Two of these hold each lock in its door from inside the cabinet, so we need 20,000 a year.

Depths are from the door's outer face. The sheet is 1 to 2.5 thick with a cut-out 25 wide. Through it stands the lock's body, 24.6 wide and 17.6 deep; between the clamp screws a screw head reaches 20. The body has two M3 threads, 7 either side of its centre line, from depth 16 to 8.5. The screws are tightened to 0.6 N·m, about 1,000 N each.

The clamp must press on the back of the sheet on both sides of the cut-out. When the door is forced, the lock tips and loads one side with about 600 N.

The upper clamp's centre is 24.5 below a spindle whose cam sweeps a radius of 16 at the same depth.

A bridge over the lock's body does the job: a U bent from 2.5 mm strip, 16 wide, so that it ends 0.5 short of the cam's sweep.

The legs are 26 apart inside. They pass the body with 0.7 a side and land on the sheet just outside the cut-out. They are 19.5 long inside, which puts the web at depth 20.5 on 1 mm sheet, still 0.5 clear of the screw head, and at 22 on 2.5 mm.

Each screw pulls 7.25 inside its leg, so tightening bends the web with 7.25 N·m. Across a hole, where 12.6 mm of width is left, that is about 550 MPa. Soft steel would stay bent, so it is C45, stamped, bent and hardened to 44 HRC. The preload also exceeds the 600 N from a forced door.

The bends have an inner radius of 3.75, one and a half times the thickness. The screw holes are 3.4; the middle hole is the die's pilot. The screw holes' edges are only 0.55 from the bends, which would pull them oval, so these two are pierced after bending, before the clamp is hardened.

CAD program (FreeCAD, mm):

```python
"""Clamp. Z = 0 is the web's inner face, at depth 21 on 1.5 mm sheet; +Z points out toward the door."""

import FreeCAD as App
import Part
from FreeCAD import Vector

DOOR_T = 1.5
CLAMP_X = 7
CLAMP_T, CLAMP_W, CLAMP_HALF, CLAMP_R, CLAMP_Z = 2.5, 16, 13, 3.75, -21
CLAMP_LEG, CLAMP_HOLE = -CLAMP_Z - DOOR_T, 3.4


def rounded_block(half, z, height, radius):
    """Block standing on z, with its two bottom edges along Y rounded."""
    block = Part.makeBox(2 * half, CLAMP_W, height, Vector(-half, -CLAMP_W / 2, z))
    bottom = [
        e for e in block.Edges
        if abs(e.CenterOfMass.z - z) < 1e-6 and abs(e.CenterOfMass.y) < 1e-6
    ]
    return block.makeFillet(radius, bottom)


inside = rounded_block(CLAMP_HALF, 0, CLAMP_LEG, CLAMP_R)

holes = [
    Part.makeCylinder(CLAMP_HOLE / 2, CLAMP_T, Vector(x, 0, -CLAMP_T))
    for x in (-CLAMP_X, 0, CLAMP_X)  # the middle one is the die's pilot
]

clamp = rounded_block(CLAMP_HALF + CLAMP_T, -CLAMP_T, CLAMP_LEG + CLAMP_T, CLAMP_R + CLAMP_T)
clamp = clamp.cut(inside)

# corners at the tips of the legs
tips = [
    e for e in clamp.Edges
    if abs(e.CenterOfMass.z - CLAMP_LEG) < 1e-6 and abs(abs(e.CenterOfMass.y) - CLAMP_W / 2) < 1e-6
]
clamp = clamp.makeFillet(1, tips)
clamp = clamp.cut(holes)

result = clamp
Part.show(result)
```
